This plate closes the ejection side of an injection mould and lies on the machine's platen. Positions are in mm from its middle.

1. Two spacers, 450 × 68 and 105 high, stand along the edges y=±190. M16×150 cap screws pass up through plate and spacers at (0,±145) and (±120,±145), and need 24 mm of thread beyond. Each pulls 78 kN.
2. 20 mm dowels enter 15 mm at (±60,±145).
3. Supports stand at (-110,-7) and (15,3) on M12×35 cap screws.
4. Pillars, 25.04 mm with 30×8 heads, enter from the platen side at (110,-10), (-190,-10), (-40,70) and (-40,-90).
5. Stop buttons have 16.03 mm stems, 16 long, at (±199,±86) and (0,±86).
6. 16 mm screw heads pass at (60,55), (60,-75), (-140,55) and (-140,-75).
7. 35 mm rods pass at (-75,-57), (-175,-57), (25,-57) and (-75,43).
8. Clamps grip edges 25 to 35 thick.
9. Yearly need: 100.

The platen backs this plate, so it is in compression and C45 is enough. It is milled from plate, drilled and bored, with the fitting bores done in one set-up.

I make it 30 mm thick. The M16 heads sink 17 mm and leave 13 mm under them, where shear is 78,000 / (π × 24 × 13) = 80 MPa. The screws then reach 32 mm past the spacers.

The pillar heads sink 8.1 mm, which leaves about 22 mm of bore for the press seat. That fit alone stops a pillar dropping out backwards on the bench. The button holes go right through.

The rods get 40 mm holes, 2.5 mm clear all round, and the screw heads get 18 mm. Each dowel seat has a 6.6 mm vent to the platen side. Four M12 lifting threads lie under the spacers. The corners are cut off by 25 mm.

CAD program (build123d, mm):

```python
"""Bottom plate."""

from build123d import *

LENGTH, WIDTH, CORNER, EDGE = 450, 380, 25, 1.5
BOTTOM_T = 30
END, SIDE = LENGTH / 2, WIDTH / 2
LEAD_IN = 0.5
G_QUARTER = 13.16  # ISO 228 G1/4
PITCH = {6: 1, 8: 1.25, 10: 1.5, 12: 1.75, 16: 2, 20: 2.5, G_QUARTER: 1.337}
CAP_HOLE = {6: (6.6, 11, 7), 10: (11, 18, 11), 12: (13.5, 20, 13), 16: (17.5, 26, 17)}  # hole, counterbore, its depth


def four(x, y):
    return [(x, y), (-x, y), (-x, -y), (x, -y)]


HEAD_H = 8
SUNK = 0.1
BOTTOM_LIFTS, BOTTOM_TAP = four(180, 145), 12  # under the spacers
FEED = (-75, -57)
INSERT_X = -40
INSERT_Y = -10
INSERT_L = 250
INSERT_W = 180
INSERT_R = 25
INSERT_SCREWS = [(INSERT_X + x, INSERT_Y + y) for x, y in four(INSERT_L / 2 - INSERT_R, INSERT_W / 2 - INSERT_R)]
ACCESS_D = 18  # the core's screws and their key pass through the bottom plate and the ejector pack
RETURNS = four(199, 86)
EJECTOR_GUIDES = [(INSERT_X + x, INSERT_Y + y) for x, y in ((150, 0), (0, 80), (-150, 0), (0, -80))]  # centred on the core
EJECTOR_D = 25
EJECTOR_HEAD = 30
SUPPORTS = [(-110, -7), (15, 3)]
SUPPORT_SCREW = (12, 35)
BUTTONS = [*RETURNS, (0, -86), (0, 86)]
BUTTON_STEM = 16
MAIN_Y = 145
MAIN_SCREW = (16, 150)
MAINS = [(x, y) for y in (-MAIN_Y, MAIN_Y) for x in (-120, 0, 120)]
DOWELS = four(60, MAIN_Y)
DOWEL_D = 20
DOWEL_SEAT = 15
VENT_D = 6.6
KNOCKOUT_PITCH = 100
KNOCKOUT_D = 40
KNOCKOUTS = [(FEED[0] + x * KNOCKOUT_PITCH, FEED[1] + y * KNOCKOUT_PITCH) for x, y in ((0, 0), (-1, 0), (1, 0), (0, 1))]
ROOM = 1  # clearance round the pillar heads, on the diameter
RIGHT_AND_BACK = [(END - CORNER, -SIDE), (END, CORNER - SIDE), (END, SIDE - CORNER), (END - CORNER, SIDE),
                  (CORNER - END, SIDE), (-END, SIDE - CORNER)]
BOTTOM_PLAN = [*RIGHT_AND_BACK, (-END, CORNER - SIDE), (CORNER - END, -SIDE)]
DOWN = (Align.CENTER, Align.CENTER, Align.MAX)


def above(points, z):
    return Locations(*[Pos(x, y, z) for x, y in points])


def below(points, z=0):
    return Locations(*[Pos(x, y, z) * Rot(X=180) for x, y in points])


def core_d(size):
    return round(size - PITCH[size], 1)


def mouth_d(size):
    return 14 if size == G_QUARTER else round(1.2 * size, 1)


def tapped(size, depth=None, run_out=3):
    """A countersunk thread at the current places: through, or blind and drilled run_out pitches deeper."""
    CounterSinkHole(size / 2, mouth_d(size) / 2, depth, 90)
    if depth:
        sunk(core_d(size), depth + run_out * PITCH[size])


def sunk(d, depth):
    Cylinder(d / 2, depth, align=DOWN, mode=Mode.SUBTRACT)


def fitted(d, depth):
    CounterSinkHole(d / 2, d / 2 + LEAD_IN, depth, 90)


def cap_hole(size, length):
    hole, recess, depth = CAP_HOLE[size]
    sunk(hole, length)
    sunk(recess, depth)


def rims(part, *levels):
    return [edge for level in levels for edge in part.edges().group_by(Axis.Z)[level]]


def plate(plan, thickness, edge=EDGE):
    with BuildPart() as part:
        with BuildSketch() as outline:
            Polygon(*[corner[:2] for corner in plan], align=None)
            for x, y, radius in (corner for corner in plan if len(corner) == 3):
                fillet(outline.vertices().sort_by_distance((x, y, 0))[0], radius)
        extrude(amount=thickness)
        chamfer(rims(part, 0, -1), edge)
    return part.part


with BuildPart() as part:
    add(plate(BOTTOM_PLAN, BOTTOM_T))
    with below(MAINS):
        cap_hole(MAIN_SCREW[0], BOTTOM_T)
    with below(SUPPORTS):
        cap_hole(SUPPORT_SCREW[0], BOTTOM_T)
    with below(EJECTOR_GUIDES):
        sunk(EJECTOR_HEAD + ROOM, HEAD_H + SUNK)
    with below(EJECTOR_GUIDES, HEAD_H + SUNK):
        fitted(EJECTOR_D, BOTTOM_T)
    with below(INSERT_SCREWS):
        sunk(ACCESS_D, BOTTOM_T)
    with below(KNOCKOUTS):
        sunk(KNOCKOUT_D, BOTTOM_T)
    with above(DOWELS, BOTTOM_T):
        sunk(VENT_D, BOTTOM_T)
        fitted(DOWEL_D, DOWEL_SEAT)
    with above(BUTTONS, BOTTOM_T):
        fitted(BUTTON_STEM, BOTTOM_T)
    with above(BOTTOM_LIFTS, BOTTOM_T):
        tapped(BOTTOM_TAP)

result = part.part
```
